When a walking machine falls forward, its knees reach the floor first, and a metal stop plate with screws in it sits just there. This cover goes on the plate's flat front and takes that knock. The plate is 10 mm thick and has an oval seat of 34.8 × 66.8 mm, long way up the leg. Two 2.9 × 19 mm tapping screws come through from behind on the long centreline, 14 mm above and 2 mm below the oval's middle. The cover swings with the shank, so it should be light, and nothing may show or catch on its outside. Eight are needed each year, with no money for tooling.

A smooth dome slides off the floor and has no edge to catch, so the outside is half an ellipsoid, 34 × 66 mm at the base and 28 mm high. That leaves 0.4 mm all round in the seat.

To keep it light it is a shell with a 2 mm wall. Two 7 mm round bosses rise from the base to the inside of the dome, and so also prop it where it is screwed down. The lower one joins the dome with its whole top. The upper one ends square under the dome's slope, so only about half of its top joins, and toward the oval's middle a gap of up to 1.6 mm stays open. The screws reach 19 − 10 = 9 mm into them; the 2.3 mm pilot holes are 12 mm deep, so the tips never bottom.

A hollow dome with bosses inside would need a mould for any casting process. Powder printing in PA12 makes it directly, is tough enough for knocks, and lets the loose powder out through the open base.

CAD program (CadQuery, mm):

```python
"""Knee cap. The origin is the oval's middle, with y up the leg and z out from the plate.

CAP_Z (the oval's middle) and CAP_SCREWS_Z are heights up the leg from the knee axis.
"""

from math import sqrt
import cadquery as cq

CAP_Z, CAP_W, CAP_L, CAP_H = -10, 34, 66, 28
CAP_WALL = 2
CAP_SCREWS_Z = (4, -12)
CAP_BOSS_R, CAP_PILOT, CAP_PILOT_DEEP = 3.5, 2.3, 12


def dome(wall):
    """Half an ellipsoid on z = 0, long along y."""
    half = cq.Workplane("XY").sphere(1, angle1=0, angle2=90).val()
    return cq.Workplane(obj=half.transformGeometry(cq.Matrix(
        [[CAP_W / 2 - wall, 0, 0, 0], [0, CAP_L / 2 - wall, 0, 0], [0, 0, CAP_H - wall, 0], [0, 0, 0, 1]])))


result = dome(0).cut(dome(CAP_WALL))  # hollow

for z in CAP_SCREWS_Z:  # screw bosses
    y = z - CAP_Z
    height = (CAP_H - CAP_WALL / 2) * sqrt(1 - ((abs(y) + CAP_BOSS_R) / (CAP_L / 2)) ** 2)
    at = cq.Workplane("XY", origin=(0, y, 0))
    result = result.union(at.circle(CAP_BOSS_R).extrude(height))
    result = result.cut(at.circle(CAP_PILOT / 2).extrude(CAP_PILOT_DEEP))
```
